- In a spring-set hoist brake, this part stands between two turning friction discs and gives each of them a still face to rub on.
- Datum: the brake's axis. The discs' friction rings run from 64 to 100 mm across.
- Three fixed studs, 10 mm thick, stand parallel to the axis at a radius of 58 mm, 120° apart. They take the torque, and the part must slide along them.
- A hexagonal hub, 22 mm across flats, turns in the middle.
- The springs press with 288 N; friction is 0.3. On release the whole stack gains only 0.4 mm, shared by four friction faces.
- Dry, with lining dust; the brake warms up in frequent use.
- Yearly need: 12,000.

Two rubbing faces at a mean radius of 41 mm bring 2 x 288 x 0.3 x 0.041 = 7.1 N m into this plate. Each stud takes 7.1 / (3 x 0.058) = 41 N. Strength is easy. What matters is flat faces and free sliding, because each face gets only about 0.1 mm of clearance.

I blank it from C45, which scores less than mild steel, then mill the forks and grind both faces. It is 5.8 mm thick and 104 mm across, so the linings never overhang its edge.

Three forks, 10.3 mm wide, straddle the studs with 0.15 mm on each side. They are open outward and centre the plate between them. If it runs 100 K hotter than the studs' carrier, it grows by 53 x 0.000012 x 100 = 0.06 mm at the forks' floors, which stand 0.15 mm off the studs, so it does not bind. The 30 mm bore clears the hub's corners by more than 2 mm.

The model, in CadQuery:

```python
"""Middle plate."""

import cadquery as cq

BRAKE_D = 104
MIDDLE_T = 5.8
STUD_D = 10
STUD_R = 58
HUB_AF = 22

FORK_HALF, FORK_TIP, FORK_R, FORK_TURNS, FORKED_BORE = STUD_D / 2 + 0.15, STUD_R + 9, 4, (0, 120, 240), HUB_AF + 8
t = MIDDLE_T

arm = cq.Workplane("XY").center(FORK_TIP / 2, 0).rect(FORK_TIP, 34).extrude(-t)
slot = (
    cq.Workplane("XY")
    .center((3 * STUD_R - FORK_HALF) / 2, 0)
    .rect(STUD_R + FORK_HALF, 2 * FORK_HALF)
    .extrude(-t)
)

part = cq.Workplane("XY").circle(BRAKE_D / 2).extrude(-t)
for turn in FORK_TURNS:
    part = part.union(arm.rotate((0, 0, 0), (0, 0, 1), turn))
for turn in FORK_TURNS:
    part = part.cut(slot.rotate((0, 0, 0), (0, 0, 1), turn))

part = part.edges("|Z").fillet(FORK_R)
result = part.faces(">Z").workplane(origin=(0, 0, 0)).hole(FORKED_BORE)
```
